- Anticlockwise rotor, seen from above, of a 25 g quadcopter with four rotors. Two fly and two are spares: 1,200,000 a year.
- Datum: tip of the motor shaft, z up.
- Shaft 0.8 mm; the motor pod's top lies at z -3.8. Free height above the tip: 7 mm.
- Nearest rotor axis in flight: 46 mm away, at the same height. Folded, the neighbour's blades lie parallel, on a line 6.2 mm to the side.
- Motor: 50,000 rpm free, 1.6 mN·m stalled, 0.5 mN·m rated. Wanted: 6.3 g of lift in hover and about 10 g at full throttle.
- It strikes walls and furniture. A parent pulls it off and presses on a new one with bare fingers.

Lift wants a large disc. I take two blades and 37 mm across, which leaves 9 mm between discs. The chord peaks at 6.3 mm at 18° pitch, or 6.1 mm in plan, so folded blades just fit side by side. Pitch falls from 32° near the hub to 12° at the tip.

PA6 bends in a crash where a stiffer plastic would snap, and it fills the blades, about 0.6 mm thick over most of their length. At the expected 38,000 rpm a blade of 0.047 g, centred 9.8 mm out, pulls 7 N on about 1.5 mm² of root: 5 MPa.

The hub must hold against lift yet yield to fingers. Its bore is 3.3 mm deep. A 0.82 mm mouth guides the shaft, and only the last 1.1 mm, at 0.76 mm, grips it. The shaft's tip is the stop, which leaves the hub 0.5 mm above the pod. Lift and speed are still to be tested.

The part in CadQuery (millimetres):

```python
"""Propeller A. z = 0 is the hub's lower end, 3.3 mm below the tip of the motor shaft."""

import math
import cadquery as cq

SHAFT_D = 0.8
PROP_HUB_D = 3
PROP_HUB_H = 5.7
BLADE_Z = 3.3
PROP_BORE, PROP_GRIP, PROP_MOUTH, PROP_BORE_DEEP = SHAFT_D - 0.04, 1.1, SHAFT_D + 0.02, 3.3
BLADE = [(0.8, 1.7, 34, 0.9), (2.4, 2.3, 32, 0.75), (5, 4.4, 26, 0.65), (8, 5.8, 21, 0.6), (11, 6.3, 18, 0.6),
         (14, 5.8, 16, 0.55), (16.4, 4.4, 14, 0.5), (17.9, 2.6, 13, 0.45), (18.5, 0.9, 12, 0.4)]


def polar(r, degrees):
    return r * math.cos(math.radians(degrees)), r * math.sin(math.radians(degrees))


def blade_plane(radius, pitch):
    """A blade's section plane; its x runs along the chord, up toward the leading edge."""
    return cq.Plane(origin=(radius, 0, BLADE_Z), xDir=(0, *polar(1, pitch)), normal=(1, 0, 0))


def make_propeller_a():
    """Lifts when it turns anticlockwise, seen from above."""
    sections = []
    for radius, chord, pitch, thick in BLADE:
        edge, camber = 0.3 * thick, 0.04 * chord
        section = (
            cq.Workplane(blade_plane(radius, pitch))
            .moveTo(chord / 2, edge)
            .threePointArc((0, camber + thick / 2), (-chord / 2, edge))
            .lineTo(-chord / 2, -edge)
            .threePointArc((0, camber - thick / 2 - 0.001), (chord / 2, -edge))
            .close()
        )
        sections.append(section.val())
    blade = cq.Workplane(obj=cq.Solid.makeLoft(sections))

    r = PROP_HUB_D / 2
    dome_x, dome_z = polar(r, 45)
    hub = (
        cq.Workplane("XZ")
        .moveTo(0, PROP_BORE_DEEP)
        .lineTo(PROP_BORE / 2, PROP_BORE_DEEP)
        .lineTo(PROP_BORE / 2, PROP_BORE_DEEP - PROP_GRIP)
        .lineTo(PROP_MOUTH / 2, PROP_BORE_DEEP - PROP_GRIP - 0.2)
        .lineTo(PROP_MOUTH / 2, 0.3)
        .lineTo(PROP_MOUTH / 2 + 0.2, 0)
        .lineTo(r - 0.2, 0)
        .lineTo(r, BLADE_Z - 1)
        .lineTo(r, PROP_HUB_H - r)
        .threePointArc((dome_x, PROP_HUB_H - r + dome_z), (0, PROP_HUB_H))
        .close()
        .revolve(360, (0, 0, 0), (0, 1, 0))
    )
    return hub.union(blade).union(blade.rotate((0, 0, 0), (0, 0, 1), 180))


result = make_propeller_a()
```
